An oiling port, 10 mm across, opens in the top of a probe card station, and this part closes it against dust and dripping isopropanol between services. Measured from the port's centre on a flat machined boss, two M2.5 threads lie 8.5 mm to either side, and at right angles to them the side of a column 25 mm across, with live metal from 1.5 mm above the boss, stands 14 mm away, while the chuck above comes down to 8.5 mm over the boss. It carries no load, must come off with a screwdriver and go back on many times, and 100 a year are needed.

With no load to carry, a flat disc is enough. It is laser cut from 0.8 mm aluminium 5052 sheet, which needs no tooling at 100 a year, then tumbled to take off the sharp edges and anodised black against handling and solvent.

The diameter is 25.4 mm. This covers the port with 7.7 mm to spare all round and leaves 1.3 mm to the column, whose upper part is live. A disc of 28 mm would touch it.

Two 2.9 mm holes, 17 mm apart, take the M2.5 screws. About 2 mm of metal remains between each hole and the port's edge, so the screw holes do not open a way in. The disc is the same on both faces and either way round, so it cannot be refitted wrongly after oiling. The thin sheet also keeps it and its screw heads well below the lowered chuck.

CAD program (build123d, mm):

```python
"""Oil cover."""

from build123d import *

CLEAR = {2.5: 2.9, 3: 3.4, 4: 4.5}
DISC_D = 25.4
DISC_T = 0.8
DISC_SCREW_Y = 8.5
UP = (Align.CENTER, Align.CENTER, Align.MIN)


def rod(d, z0, z1, mode=Mode.ADD):
    with Locations((0, 0, min(z0, z1))):
        Cylinder(d / 2, abs(z1 - z0), align=UP, mode=mode)


with BuildPart() as cover:
    rod(DISC_D, 0, DISC_T)
    with GridLocations(0, 2 * DISC_SCREW_Y, 1, 2):
        Hole(CLEAR[2.5] / 2)

result = cover.part
```
